The jaw pins of a timber grab bear in 10 mm side walls, each backed on the inside by a 6 mm boss. That is too little for the load, and this part reinforces the wall's outer face. Two of this hand go into each grab, 600 a year.

With the pin's axis as datum:

- The pin is 45 mm and loads each wall with up to 155 kN, away from the middle of the grab.
- A round post of 24 mm stands on the wall 17 mm toward the middle and 48 mm up, and must pass through.
- The pin's locking plate or washer needs a flat seat of 74 mm diameter around the pin.
- On the side away from the middle, the wall ends 50 mm from the axis.
- Logs scrape along the outside.

Wall and boss alone would see 155,000 / (45 × 15) = 230 MPa under the pin, as the boss loses 1 mm to its lead-in. Another 10 mm of S355, of which 9 mm bear, brings that to 144 MPa.

Around the pin the pad has a 46 mm radius, which leaves 4 mm of wall outside it for the weld. Two lobes reach toward the middle of the grab, one up and one down. The wall holds the pin back from that side, so the longer seam lies where the load passes over. The upper lobe also surrounds the post, in a hole of 24.4 mm.

It is laser-cut, and its outer edge is then rounded by 5 mm on the mill, so that logs slide off. The flat that remains is 82 mm across at the pin, enough for the seat. The bore is reamed with the wall after welding and has a 1 mm lead-in.

CAD program (FreeCAD, mm):

```python
"""Right pad."""

import math
import FreeCAD as App
import Part
from FreeCAD import Vector

PLATE = 10
PAD_R, PAD_ROUND = 46, 5
PAD_UPPER, PAD_LOWER, PAD_WAIST = (32, 73, 25), (58, -46, 24), (88, 17, -36)
POST_AT = (17, 48)
POST_D = 24
MOUTH = 1
SLIP = 0.4  # the laser-cut hole over the post, which is welded to the wall
MAIN_D = 45


def polar(length, angle, start=(0, 0)):
    return start[0] + length * math.cos(math.radians(angle)), start[1] + length * math.sin(math.radians(angle))


def bearing(a, b):
    return math.degrees(math.atan2(b[1] - a[1], b[0] - a[0]))


def flank(a, b):
    """The straight edge from circle a to circle b of an outline: its outward angle and its two ends."""
    angle = bearing(a, b) - math.degrees(math.acos((a[2] - b[2]) / math.dist(a[:2], b[:2])))
    return angle, polar(a[2], angle, a), polar(b[2], angle, b)


def belt(*circles):
    """An outline of arcs and tangents, anticlockwise round circles (x, y, radius); a radius of 0 is a corner."""
    flanks = [flank(a, b) for a, b in zip(circles, circles[1:] + circles[:1])]
    edges = []
    for circle, before, after in zip(circles, flanks[-1:] + flanks[:-1], flanks):
        if circle[2]:
            way = math.copysign(1, circle[2])
            turn = way * (way * (after[0] - before[0]) % 360)
            middle = polar(circle[2], before[0] + turn / 2, circle)
            edges.append(Part.Arc(Vector(*before[2], 0), Vector(*middle, 0), Vector(*after[1], 0)).toShape())
        edges.append(Part.LineSegment(Vector(*after[1], 0), Vector(*after[2], 0)).toShape())
    return Part.Face(Part.Wire(edges))


def rims(part, d):
    return [e for e in part.Edges if isinstance(e.Curve, Part.Circle) and abs(2 * e.Curve.Radius - d) < 0.001]


def blank_pad(hand):
    blank = belt((0, 0, PAD_R), PAD_LOWER, PAD_WAIST, PAD_UPPER).extrude(Vector(0, 0, PLATE))
    blank = blank.makeFillet(PAD_ROUND, [e for e in blank.Edges if e.CenterOfMass.z > PLATE - 0.001])
    blank = blank.cut(Part.makeCylinder((POST_D + SLIP) / 2, PLATE + 2, Vector(*POST_AT, -1)))
    if hand < 0:
        blank = blank.mirror(Vector(0, 0, 0), Vector(1, 0, 0))
    return blank


hand = -1

pad = blank_pad(hand)
pad = pad.cut(Part.makeCylinder(MAIN_D / 2, PLATE + 2, Vector(0, 0, -1)))
pad = pad.makeChamfer(MOUTH, [e for e in rims(pad, MAIN_D) if e.CenterOfMass.z > PLATE - 0.001])

result = pad
Part.show(result)
```
